Background: a conveyor belt slides on plastic strips, 12 mm wide and 38 mm high, too soft to span between the frame's cross bars. This part backs one strip from below. Stations are measured from the end of the curve, heights from the deck.

- The strip runs from 129 to 1,040 mm; its underside is at -38.
- Support comes from three 20 mm steel bars across the frame, at 205, 605 and 900 mm, with their axes at -60.
- Other bars, with their axes at -25, reach down to -35. They lie above these three and at 990 mm, and the strip rests in their grooves too.
- The returning belt passes below -105.
- A 12 kg pack may rest on this one strip; sag under 0.5 mm.
- The strip lifts out for washing; this part stays, and must leave no crevice at the bars.
- Yearly need: 180.

A flat bar on edge gives the most depth for the least ledge. In stainless 304, 4 x 25 mm has I = 5,208 mm⁴. With 118 N in the middle of the longest span, 400 mm, it sags at most 118 × 400³ / (48 × 193,000 × 5,208) = 0.16 mm.

The top edge lies at -38, level with the strip's underside and 3 mm below the upper bars. Three round-topped notches, 20.4 mm wide, saddle the lower bars. They leave 12 mm of steel above each bar and reach just past its middle, so the part sits in place for welding. Weld fillets then seal the saddles.

The part runs from 135 to 920 mm, and the strip spans the short rest alone, borne by the upper bar at 990 mm. Laser cutting makes outline and notches in one pass, with 4 mm corner radii. The blank is brushed and straightened afterwards.

CAD program (build123d, mm):

```python
"""Drive carrier. Its origin is at deck height, at its own start, 135 from the end of the curve."""

from build123d import *

SIDE_CORNER_R = 4
SPACER_D = 20
SPACER_ZS = (-25, -60)
DRIVE_SPACERS = (205, 605, 990)
STRIP_H = 38
SEAT_PLAY = 0.4
CARRIER_H, CARRIER_TAIL, CARRIER_TIP = 25, 20, 135  # steel bars under the straight strips; their tips stop so far from the curve
PLATE_T = 4
DRIVE_STAND_X = 900


def elevation(x=0, y=0):
    """The side view, for a piece whose origin is at station x; it extrudes toward -y."""
    return Plane(origin=(-x, y, 0), x_dir=(1, 0, 0), z_dir=(0, -1, 0))


def notch(width, length=60):
    """A round-topped notch about the origin, open downward."""
    with BuildSketch(mode=Mode.PRIVATE) as cut:
        with Locations((0, -length / 2)):
            SlotCenterToCenter(length, width, rotation=90)
    return cut.sketch


DRIVE_RUNGS = (*DRIVE_SPACERS[:-1], DRIVE_STAND_X)
start = CARRIER_TIP
end = DRIVE_RUNGS[-1] + CARRIER_TAIL
spacers = DRIVE_RUNGS

with BuildPart() as bar:
    with BuildSketch(elevation(start)):
        with Locations((start, -STRIP_H)):
            RectangleRounded(end - start, CARRIER_H, SIDE_CORNER_R, align=(Align.MIN, Align.MAX))
        with Locations([(x, SPACER_ZS[1] - SEAT_PLAY / 2) for x in spacers]):
            add(notch(SPACER_D + SEAT_PLAY), mode=Mode.SUBTRACT)
    extrude(amount=PLATE_T / 2, both=True)

result = bar.part
```
